In a prosthetic arm, this part joins the hand to the forearm: the hand tilts on its front, and its rear plugs into the forearm and turns there. Datum: the hand's rear face, on the forearm's axis.

- Hand's yoke: 17.9 mm wide, tilts on two 5.5 mm shoulder screws 7 mm ahead, between 25° toward the palm and 15° back.
- Lock bolt, on the thumb's side: 3.95 mm, 17 mm from that axis, with the hand straight 18° toward the back of the hand from dead ahead; holds at -15, 0 and 25°. Pushed in, it presents a 2.3 mm waist and the hand must swing.
- Forearm's bush: 25 mm bore, 17 to 37 mm behind.
- Forearm's collar: front face 12 mm behind, 25.4 mm bore.
- Release plate: 3 mm thick, 14 to 17 mm behind, moves 2 mm inward to hold.
- Contact socket: 12 mm across, 21 to 40 mm behind, with leads to the hand.
- Detent plate on the rear end: 12 dimples, one of them toward the palm; six-sided hole, 14.6 mm across flats, its corners midway between dimples.
- Rubber boot's bead: grips 36 mm diameter, 0 to 2 mm behind.
- Load: 200 N across the palm, 100 mm ahead; 1.1 kN at the lock bolt.
- Yearly need: 12.

Two jobs meet here: a round running fit and a fork. I turn the 24.95 mm spigot in one chucking, so bearing surface and latch groove share an axis, then mill the ears and the hexagon. The material is 7075-T6, anodised.

The latch's groove goes down to 21 mm. With the 8 mm lead bore inside, the load gives 200 N x 117 mm / 890 mm³ = 26 MPa there. A shallower step, 22.2 mm across, runs beside it and catches a plate that was pressed and let go.

The ears stand 18 mm apart and are 4 mm thick. The lock's load runs along the slot that joins its seats, so the bolt bears only beside the slot, with 1100 / ((3.95 - 2.5) x 4) = 190 MPa; 7075-T6 yields at about 500 MPa. The upper ear has three 4 mm seats joined by a 2.5 mm slot: the bolt can't leave its seat, its waist can. The flat face between the ears stops the yoke at both ends of the tilt.

The 14.4 mm hexagon at the rear keys the detent plate.

CAD program (FreeCAD, mm):

```python
"""Wrist neck."""

import math
import FreeCAD as App
import Part
from FreeCAD import Vector

RUN = 0.05  # running clearance of machined fits
EDGE = 0.3  # lead-in chamfer
LINE = (0.5, 0.3)  # width and depth of the two lines round the waist
BEAD_W = 2
NECK_BEAD_D = 36
PIVOT_D = 5.5
FLEX_X, FLEX_LOCKS, YOKE_HALF, NECK_EAR_OUT = 7, (-15, 0, 25), 8.95, 13
LOCK_R = 17
LOCK_ANGLE = -18
LOCK_D = 4
LOCK_SLOT = 2.5
NECK_D, NECK_WAIST_D, NECK_FRONT, NECK_STEP, NECK_LINES = 38, 36.5, 1, -4, (7.3, 10)
EAR_OUTLINE = [(NECK_FRONT, -26), (NECK_FRONT, -13.5, 5.2), (25, -13.5, 5), (29.2, -2.5, 16), (28.2, 6.6, 4.3), (NECK_FRONT, 10, 5.2), (NECK_FRONT, 26)]
LOWER_EAR_END, NECK_BLANK_END = 14, 29
COLLAR_FROM = 12
LATCH_AT = 14
LATCH_T = 3
LATCH_GROOVE_D = 21
LATCH_STEP = (22.2, 0.5)
WRIST_BUSH = (25, 28, 20)
SPIGOT_END = 40
DETENTS = 12
PLATE_HEX = 14.4
KEY_L = 1.3
COAX_D = 12
COAX_FROM = 21
NECK_BORE = 8


def polar(r, angle, centre=(0, 0)):
    return centre[0] + r * math.cos(math.radians(angle)), centre[1] + r * math.sin(math.radians(angle))


def outline(points):
    """A face in XY with corners (u, v) or (u, v, corner radius)."""
    corners, spots = [], [Vector(p[0], p[1], 0) for p in points]
    for k, (p, b) in enumerate(zip(points, spots)):
        if len(p) < 3:
            corners.append([b])
            continue
        u, v = (spots[k - 1] - b).normalize(), (spots[(k + 1) % len(spots)] - b).normalize()
        half = u.getAngle(v) / 2
        reach = p[2] / math.tan(half)
        corners.append([b + u * reach, b + (u + v).normalize() * (p[2] / math.sin(half) - p[2]), b + v * reach])
    edges = []
    for k, corner in enumerate(corners):
        if len(corner) == 3:
            edges.append(Part.Arc(*corner).toShape())
        edges.append(Part.LineSegment(corner[-1], corners[(k + 1) % len(corners)][0]).toShape())
    face = Part.Face(Part.Wire(edges))
    if face.normalAt(0, 0).z < 0:
        face.reverse()
    return face


def prism(face, low, high):
    return face.translated(Vector(0, 0, low)).extrude(Vector(0, 0, high - low))


def block(x0, x1, y0, y1, z0, z1):
    return Part.makeBox(x1 - x0, y1 - y0, z1 - z0, Vector(x0, y0, z0))


def rod(at, along, d, length):
    return Part.makeCylinder(d / 2, length, Vector(*at), Vector(*along))


def groove(d, x, width):
    """A ring round the X axis that leaves the diameter d."""
    return rod((-x, 0, 0), (-1, 0, 0), 50, width).cut(rod((1 - x, 0, 0), (-1, 0, 0), d, width + 2))


def along_x(profile):
    """The half section (radius, x) of a piece that is turned about X."""
    return outline([(x, r) for r, x in profile])


LOCK_SEATS = [polar(LOCK_R, LOCK_ANGLE + angle, (FLEX_X, 0)) for angle in FLEX_LOCKS]


def neck_profile():
    """Radius and distance behind the hand's rear face, from the ears to the spigot's end, without the grooves."""
    spigot, shoulder = (WRIST_BUSH[0] - RUN) / 2, COLLAR_FROM - 0.2
    return [(NECK_D / 2, -NECK_BLANK_END), (NECK_D / 2, -NECK_STEP), (NECK_WAIST_D / 2, 0.75 - NECK_STEP), (NECK_WAIST_D / 2, shoulder), (spigot, shoulder), (spigot, SPIGOT_END - 0.5), (spigot - EDGE, SPIGOT_END)]


NECK_GROOVES = [(NECK_BEAD_D, 0, BEAD_W), *((d, LATCH_AT - 0.15 + shift, LATCH_T + 0.15) for d, shift in ((LATCH_GROOVE_D, 0), LATCH_STEP)), *((NECK_WAIST_D - 2 * LINE[1], x, LINE[0]) for x in NECK_LINES)]


def plate_key():
    """A hexagon whose corners lie between the dimples."""
    return outline([(*polar(PLATE_HEX / math.sqrt(3), 180 / DETENTS + 60 * k), 1) for k in range(6)])


section = along_x([(0, NECK_BLANK_END), *((r, -x) for r, x in neck_profile()), (0, -SPIGOT_END)])
part = section.revolve(Vector(0, 0, 0), Vector(1, 0, 0), 360)
for d, x, width in NECK_GROOVES:
    part = part.cut(groove(d, x, width))

# two ears for the yoke; the upper one has the three seats of the lock
gap = YOKE_HALF + RUN
for low, high in ((-gap, gap), (NECK_EAR_OUT, 30), (-30, -NECK_EAR_OUT)):
    part = part.cut(block(NECK_FRONT, 40, -30, 30, low, high))
part = part.cut(block(LOWER_EAR_END, 40, -30, 30, -30, 0))
part = part.cut(prism(outline([*EAR_OUTLINE, (40, 26), (40, -26)]), -30, 30))
part = part.cut(rod((FLEX_X, 0, -20), (0, 0, 1), PIVOT_D, 40))

pivot, up = Vector(FLEX_X, 0, gap - 1), Vector(0, 0, 1)
slot = Part.makeCylinder(LOCK_R + LOCK_SLOT / 2, 10, pivot, up, FLEX_LOCKS[-1] - FLEX_LOCKS[0])
slot = slot.cut(Part.makeCylinder(LOCK_R - LOCK_SLOT / 2, 10, pivot, up))
slot.rotate(pivot, up, LOCK_ANGLE + FLEX_LOCKS[0])
part = part.cut(slot)
for x, y in LOCK_SEATS:
    part = part.cut(rod((x, y, gap - 1), (0, 0, 1), LOCK_D, 10))

# the hexagon that keys the detent plate, the coaxial socket's seat and the cable's way
key = prism(plate_key(), 0, KEY_L)
key.Placement = App.Placement(Vector(-SPIGOT_END - KEY_L, 0, 0), App.Rotation(Vector(1, 1, 1), 120))
part = part.fuse(key)
part = part.cut(rod((-COAX_FROM, 0, 0), (-1, 0, 0), COAX_D + 0.1, 30))
part = part.cut(rod((5, 0, 0), (-1, 0, 0), NECK_BORE, 40))

result = part.removeSplitter()
Part.show(result)
```
